This part joins a robot's forearm to its rolling gripper and encloses the roll drive and a circuit board (M3 holes 42 × 44.6 mm apart); it must open on the side away from the forearm. From the pitch axis and the wrist's middle plane (x forward, z up), a reducer's 62 mm output face lies 42 mm to the side, with eight M4 threads on a 46 mm circle and a 21 mm cable bore, and the forearm begins at 46; a bearing nose with a 44 mm spigot, 28 mm long, and six M3 screws on a 53 mm circle meets it at x 146, z 7; the roll motor's plate hangs under a roof at z 44 on two M4 screws and two 4 mm dowels at x 94; an accessory rail needs M4 threads at x 27 and 57, z 57. It carries 110 N m in pitch and 20 N m in roll, in rain; 100 a year.

Pitch torque enters at one side, so that wall is the thick one: 9 mm, or 7 under a 2 mm recess that centres it on the reducer. At 110 N m each of the eight screws passes on 110 / (8 × 0.023) = 598 N. The face lies at 44 mm, 2 mm clear of the forearm.

Further forward the wall thins to 4 mm, and to 1.5 under the outer grooves. The rounded rear has 2.5 mm. The front wall is 11 mm, because the nose's M3 threads go 9 mm deep.

I mill it from solid 6061 from four sides, as a tub open opposite the forearm. Two 8.5 mm ribs under the 3 mm roof take the rail's 9 mm deep threads and, at their ends, two of the six lid screws.

The roll gears need an exact centre distance, so the dowel holes, 33 mm apart, are reamed together with the motor plate. They are then opened to 4.01 mm here, so that the dowels can be drawn.

The part in CadQuery (millimetres):

```python
"""Wrist housing."""

import math
import cadquery as cq

ROLL_Z = 7
UNIT_20 = dict(flange=95, t=8, pcd=84, n=8, body=74, depth=25.5, high=19, bore=21, out=62, out_pcd=46, m=4, end=34, end_pcd=27.5, low=31.5)
WALL = 2.5
ACCESSORY_SCREWS = (-15, 15)
PITCH_SEAT = 61
WRIST_R, WRIST_HALF_W, WRIST_SPLIT, WRIST_FLOOR, WRIST_FRONT, WRIST_TOP = 48, 44, -36, 35, 146, 57
LOUVRE_ZS, WRIST_RAIL_X = (31, 19.5, 8, -3.5), 42
WRIST_RIBS = [(WRIST_RAIL_X + x, 50.5) for x in ACCESSORY_SCREWS] + [(40, -35)]
WRIST_LID_SCREWS = [*WRIST_RIBS, (138.5, 30), (138.5, -18), (-40.5, 0)]
WRIST_BOARD_AT = (61, 3)
WRIST_BOARD_HOLES = [(-21, 22.3), (21, -22.3), (21, 22.3), (-21, -22.3)]
ROLL_PLATE_X = 90
ROLL_PLATE_SCREWS, ROLL_PLATE_DOWELS = ([(ROLL_PLATE_X + 4, y) for y in ys] for ys in ((0, 22), (-22, 11)))
PULL_DOWEL_HOLE = 4.01  # in the housing's wall, opened after it is reamed with the plate, so that the dowels can be drawn
NOSE_PCD = 53
CLEARANCE = {2.5: 2.9, 3: 3.4, 4: 4.5, 5: 5.5, 6: 6.6, 8: 9}


def polar(r, angle):
    return r * math.cos(math.radians(angle)), r * math.sin(math.radians(angle))


def side(y):
    """The workplane across y at that level, in (x, z). A negative extrusion goes towards +y."""
    return cq.Workplane("XZ", origin=(0, y, 0))


def leaving(a, b, r):
    """Where the line from a, inside the circle about the origin, to b leaves the circle."""
    dx, dz = b[0] - a[0], b[1] - a[1]
    dd, ad = dx**2 + dz**2, a[0] * dx + a[1] * dz
    t = (-ad + math.sqrt(ad**2 - dd * (a[0] ** 2 + a[1] ** 2 - r**2))) / dd
    return a[0] + t * dx, a[1] + t * dz


def wrist_outline(y, r, inner, points):
    """The round back of radius r, run into the forearm's points."""
    start = leaving(inner, points[0], r)
    return (
        side(y)
        .moveTo(*start)
        .polyline([*points, polar(r, -81.5)], includeCurrent=True)
        .threePointArc((-r, 0), start)
        .close()
    )


def wrist_skin():
    points = [(-8, WRIST_TOP), (71, WRIST_TOP), (80, WRIST_R), (134, WRIST_R), (WRIST_FRONT, 40), (WRIST_FRONT, -27)]
    middle = (WRIST_SPLIT + WRIST_HALF_W) / 2
    nearest = cq.selectors.NearestToPointSelector
    skin = (
        wrist_outline(WRIST_SPLIT, WRIST_R, (-28, 33), points)
        .extrude(WRIST_SPLIT - WRIST_HALF_W)
        .edges("|Y").edges(">X or >Z").fillet(6)
        .edges(nearest((134, middle, WRIST_R))).fillet(8)
        .edges(nearest((80, middle, WRIST_R))).fillet(10)
        .edges(nearest((-18.6, middle, 44.2))).fillet(10)
        .faces(">Y").edges().chamfer(3)
    )
    louvres = [(74 + 2 * k, z) for k, z in enumerate(LOUVRE_ZS)]
    return skin.cut(side(WRIST_HALF_W - 2.5).pushPoints(louvres).slot2D(44 + 5, 5).extrude(-2.5))


def wrist_room(y0, y1, start=-WRIST_R, posts=()):
    """The room inside the shell, less its screw bosses, as a cutter of radius 8.2 leaves it."""
    depth = y1 - y0
    points = [(-7, WRIST_TOP - 3), (69.5, WRIST_TOP - 3), (79.5, WRIST_R - 4), (135, WRIST_R - 4), (135, -26)]
    room = wrist_outline(y0, WRIST_R - WALL, (-25, 32.5), points).extrude(-depth)
    room = room.intersect(
        side(y0).center((start + WRIST_FRONT) / 2, 0).rect(WRIST_FRONT - start, 2 * WRIST_TOP).extrude(-depth)
    )
    # each boss runs from its screw out into the wall
    for x, z in [*WRIST_RIBS, *posts]:
        room = room.cut(side(y0).center(x, 2.5 * z).slot2D(3 * abs(z) + 8.5, 8.5, 90).extrude(-depth))
    room = room.cut(side(y0).center(-50.25, 0).slot2D(19.5 + 8.5, 8.5).extrude(-depth))
    return room.faces("<Y").wires().toPending().offset2D(-8.2).offset2D(8.2).extrude(-depth, combine=False)


def holes(points, d, start, end):
    """Holes across y."""
    return side(start).pushPoints(points).circle(d / 2).extrude(start - end)


posts = [(WRIST_BOARD_AT[0] + x, WRIST_BOARD_AT[1] + z) for x, z in WRIST_BOARD_HOLES]
housing = (
    wrist_skin()
    .cut(wrist_room(WRIST_SPLIT, WRIST_FLOOR))
    .cut(wrist_room(WRIST_FLOOR, WRIST_HALF_W - 4, start=45, posts=posts))
    .cut(holes(WRIST_LID_SCREWS, 3, WRIST_SPLIT, WRIST_SPLIT + 8))
)

# the pitch unit's seat, with a lead-in chamfer at its mouth
housing = (
    housing.cut(holes([(0, 0)], UNIT_20["out"], PITCH_SEAT - UNIT_20["high"], WRIST_HALF_W))
    .edges(cq.selectors.NearestToPointSelector((0, WRIST_HALF_W, 0)))
    .chamfer(0.5)
)
unit_screws = (
    side(WRIST_FLOOR)
    .polarArray(UNIT_20["out_pcd"] / 2, 22.5, 360, 8)
    .circle(CLEARANCE[4] / 2)
    .extrude(WRIST_FLOOR - WRIST_HALF_W)
)
housing = (
    housing.cut(holes([(0, 0)], UNIT_20["bore"] + 1, WRIST_FLOOR, WRIST_HALF_W))
    .cut(unit_screws)
    .cut(holes(posts, 3, WRIST_FLOOR, WRIST_HALF_W))
)

# the nose's seat and screws
nose = (WRIST_FRONT, 0, ROLL_Z)
housing = (
    housing.cut(cq.Workplane("YZ", origin=nose).circle(44 / 2).extrude(120 - WRIST_FRONT))
    .edges(cq.selectors.NearestToPointSelector(nose))
    .chamfer(0.5)
    .cut(cq.Workplane("YZ", origin=nose).polarArray(NOSE_PCD / 2, 0, 360, 6).circle(3 / 2).extrude(-9))
)

# the accessory rail's screws, and the roll plate's screws and dowels
rail_screws = [(WRIST_RAIL_X + x, 0) for x in ACCESSORY_SCREWS]
housing = (
    housing.cut(cq.Workplane("XY", origin=(0, 0, WRIST_TOP)).pushPoints(rail_screws).circle(4 / 2).extrude(-9))
    .cut(cq.Workplane("XY", origin=(0, 0, WRIST_R)).pushPoints(ROLL_PLATE_SCREWS).circle(CLEARANCE[4] / 2).extrude(-4))
    .cut(cq.Workplane("XY", origin=(0, 0, WRIST_R)).pushPoints(ROLL_PLATE_DOWELS).circle(PULL_DOWEL_HOLE / 2).extrude(-4))
)

result = housing
```
